The video aerial of a drone stands in a holder 7 mm thick, which must be clamped at the tail so that its lean can be set. This mount sits on a tray, whose top is z = 0, and slides over two 5 mm pillars at x = -78, y = ±14 (x to the nose). The top plate closes the pillars at z = 10, and its rear edge is at x = -83. The holder turns on an M3 x 20 cross screw at x = -89, z = 5.3, with a lock nut 4 mm high and 5.5 mm across flats. Aerial and holder weigh under 10 g, 111 mm long, at up to 9.5 g. Expect 200 a year and use in snow.

The load is under 1 N, but the clamp must grip a long lever, so the two jaws get most of the material. I print the mount flat on its underside in PETG, without tooling.

Two sleeves, 8.4 mm across and bored 5.4 mm, fill the 10 mm between tray and top plate. That holds the mount down without screws of its own. A low bar joins them.

Two ears, each 8.5 mm thick, stand 7 mm apart and take the holder between them. Behind the top plate's edge they rise to 11.6 mm, with 0.5 mm of gap to the plate, for more material over the 3.4 mm cross hole. The screw's head sinks to y = -9 and the nut to y = 6. The 15 mm between them and the 4 mm nut use 19 of the screw's 20 mm, and the hexagonal pocket keeps the nut from turning.

The model, in OpenSCAD:

```openscad
// Tail mount. Slides onto the tail standoffs; its two ears clamp the antenna holder. z = 0 is its underside.

$fn = 96;

FOOT_H = 7;
ARM_T = 6;
DECK_T = 2;
BAY_H = 20;
Z_ARM = FOOT_H;
Z_DECK = Z_ARM + ARM_T;
Z_BAY = Z_DECK + DECK_T;
M3_PRINTED = 3.4;
M3_NUT_POCKET = 5.8;
M3_HEAD_POCKET = 6;
TAIL_POST = [-78, 14];
SLEEVE_D = 8.4;
SLEEVE_BORE = 5.4;
SLEEVE_H = BAY_H / 2;
MAST_X = -89;
MAST_Z = 30.3;
EAR_W = 24;
EAR_HEAD_Y = -9;
EAR_NUT_Y = 6;
EAR_OUTLINE = [[-78, 0, 0], [-78, SLEEVE_H, 0], [-83.5, SLEEVE_H, 0], [-83.5, 11.6, 0], [-88, 11.6, 1], [-94, 7.5, 2], [-94, 0, 1]];
HOLDER_T = 7;
axis = MAST_Z - Z_BAY - SLEEVE_H;
eps = 0.01;

// A place on the right side and its mirror on the left.
module pair(x, y) {
    for (side = [-y, y]) translate([x, side, 0]) children();
}

function xy(c) = [c[0], c[1]];
function unit(v) = v / norm(v);

// The points of an arc of radius r that rounds corner p between its neighbours a and b.
function corner_arc(a, p, b, r, steps = 24) =
    let (
        u = unit(a - p),
        v = unit(b - p),
        half = acos(u * v) / 2,
        centre = p + unit(u + v) * r / sin(half),
        from = p + u * r / tan(half) - centre,
        start = atan2(from[1], from[0]),
        turn = sign(u[1] * v[0] - u[0] * v[1]) * (180 - 2 * half)
    )
    [for (i = [0:steps]) let (t = start + turn * i / steps) centre + r * [cos(t), sin(t)]];

// A polygon from corners [x, y, radius].
module rounded(corners) {
    n = len(corners);
    polygon([
        for (i = [0:n - 1])
            let (c = corners[i])
            each (c[2] > 0
                ? corner_arc(xy(corners[(i + n - 1) % n]), xy(c), xy(corners[(i + 1) % n]), c[2])
                : [xy(c)])
    ]);
}

// A side view (x, z), set up at y and extruded towards -y.
module across(y, depth) {
    translate([0, y, 0]) rotate([90, 0, 0]) linear_extrude(depth) children();
}

difference() {
    union() {
        pair(TAIL_POST[0], TAIL_POST[1]) cylinder(d = SLEEVE_D, h = SLEEVE_H);
        translate([TAIL_POST[0] - 2, -TAIL_POST[1], 0]) cube([4, 2 * TAIL_POST[1], 3]);
        for (y = [EAR_W / 2, -HOLDER_T / 2])
            across(y, (EAR_W - HOLDER_T) / 2) rounded(EAR_OUTLINE);
    }
    pair(TAIL_POST[0], TAIL_POST[1])
        translate([0, 0, -eps]) cylinder(d = SLEEVE_BORE, h = SLEEVE_H + 2 * eps);
    across(EAR_W / 2 + eps, EAR_W + 2 * eps)
        translate([MAST_X, axis]) circle(d = M3_PRINTED);
    across(EAR_HEAD_Y, EAR_W / 2)
        translate([MAST_X, axis]) circle(d = M3_HEAD_POCKET);
    across(EAR_NUT_Y + EAR_W / 2, EAR_W / 2)
        translate([MAST_X, axis]) circle(d = M3_NUT_POCKET / cos(30), $fn = 6);
}
```
